Each of a dispenser's two taps needs a part that closes the valve bowl and carries the paddle that opens it, so 120,000 are needed a year. With the datum on the valve's axis at the bowl's top face (y to the rear, z up), the bowl is 20 mm across and lined by a silicone sleeve 1.25 mm thick that starts at z −2.7 and must be sealed; body screws are at y ±15.5; a 13 mm spring, 10.6 mm inside, pushes up with 31 N; and the stem's 3 × 7.4 mm blade slides through. The paddle, 36 mm clear between its arms, turns on a 3 mm pin at y −18, z 8 and lifts a second pin at y 0 from z 8 to 10.8, while on the hot tap a lock slide 28.6 mm wide and 3 mm thick runs at z 2.5, with side lugs at y 28 to 34 that the locked paddle pushes up with 60 N; pushed 4.5 mm to the rear, the slide frees the paddle.

Pins turn and a blade slides in this part without grease, so it is moulded in acetal, which has low friction and good stiffness.

A 2.5 mm plate covers the bowl and is the lock's running surface. Below it, a ring 18 mm across enters the silicone sleeve and squeezes its 1.25 mm wall into a gap of about 1 mm, or 20 %. Inside the ring, a 10 mm guide centres the spring, and its 3.6 × 8 mm slot keeps the stem upright.

Two cheeks, 3 mm thick and 16 mm high, fit between the paddle's arms and guide the lock between them. They have 3.2 mm pivot holes and upright slots 7.6 mm high, so the lifting pin never touches an end. Behind y 28 the cheeks are cut away up to z 5.8. These jaws leave the lock's lugs 0.3 mm of play and take 30 N each.

Two slides in the mould form the holes, slots and jaws.

CAD program (FreeCAD, mm):

```python
"""Bonnet."""

import math

import FreeCAD as App
import Part
from FreeCAD import Vector

WALL = 2.5
DRAFT = 0.6
BONNET_Z = 20
BONNET_SCREW_Y = 15.5
ARM = 18
PIVOT_Z = 28
GUIDE_L = 8.5
LOCK_T = 3
LOCK_TRAVEL = 4.5
LUG_Y = 28
RIGHT = Vector(1, 0, 0)
UP = Vector(0, 0, 1)
DOWN = Vector(0, 0, -1)


def frustum(w, h, depth, dx, dy):
    """A block standing on the origin, each side leaning in by dx or dy at the top."""
    block = Part.makeWedge(
        -w / 2, 0, -h / 2, -h / 2 + dy, -w / 2 + dx,
        w / 2, depth, h / 2, h / 2 - dy, w / 2 - dx,
    )
    block.rotate(Vector(0, 0, 0), RIGHT, 90)
    return block


def pad(origin, w, h, depth, r, draft=DRAFT):
    """A drafted block with corner radius r."""
    lean = depth * math.tan(math.radians(draft))
    x, y = w / 2 - r, h / 2 - r
    along = frustum(w - 2 * r, h, depth, 0, lean)
    parts = [frustum(w, h - 2 * r, depth, lean, 0)]
    for i, (cx, cy) in enumerate([(x, y), (-x, y), (-x, -y), (x, -y)]):
        corner = Part.makeCone(r, r - lean, depth, Vector(0, 0, 0), UP, 90)
        corner.rotate(Vector(0, 0, 0), UP, 90 * i)
        corner.translate(Vector(cx, cy, 0))
        parts.append(corner)
    block = along.multiFuse(parts).removeSplitter()
    block.translate(origin)
    return block


def bonnet_cores(x):
    """The pivot hole, the slot for the lifting pin, and the room for the lock under the jaw."""
    z, jaw = PIVOT_Z - BONNET_Z, WALL + LOCK_T + 0.3
    pivot = Part.makeCylinder(1.6, 60, Vector(x, -ARM, z), RIGHT)
    slot = Part.makeBox(60, 4.8, 7.6, Vector(x, -2.4, z + 1.7 - 3.8))
    slot = slot.makeFillet(2, [e for e in slot.Edges if e.BoundBox.XLength > 59])
    room = Part.makeBox(60, 20, jaw, Vector(x, LUG_Y, 0))
    return [pivot, slot, room]


front, rear = -ARM - 4, LUG_Y + LOCK_TRAVEL + 3

bonnet = pad(Vector(0, (front + LUG_Y) / 2, 0), 35.4, LUG_Y - front, WALL, 1)

guide = Part.makeCone(
    5, 5 - GUIDE_L * math.tan(math.radians(DRAFT)), GUIDE_L, Vector(0, 0, 0), DOWN
)
profile = [(7.4, 0), (9.05, 0), (8.98, -6.4), (8.5, -7.2), (7.5, -7.2), (7.4, 0)]
collar = Part.Face(Part.makePolygon([Vector(r, 0, z) for r, z in profile]))
collar = collar.revolve(Vector(0, 0, 0), UP, 360)
bonnet = bonnet.fuse(guide).fuse(collar)

lean = 14 * math.tan(math.radians(0.5))
stem_slot = frustum(3.6, 8, 14, lean, lean)
stem_slot.rotate(Vector(0, 0, 0), RIGHT, 180)
stem_slot.translate(Vector(0, 0, WALL))
screw_holes = [
    Part.makeCylinder(1.6, WALL, Vector(0, y, 0)) for y in (-BONNET_SCREW_Y, BONNET_SCREW_Y)
]
for tool in [stem_slot] + screw_holes:
    bonnet = bonnet.cut(tool)

for s in (-1, 1):
    cheek = Vector(s * 16.1, (front + rear) / 2, 0)
    bonnet = bonnet.fuse(pad(cheek, 3, rear - front - 0.4, 16, 1))
bonnet = bonnet.removeSplitter()

for core in bonnet_cores(-30):
    bonnet = bonnet.cut(core)

result = bonnet.removeSplitter()
Part.show(result)
```
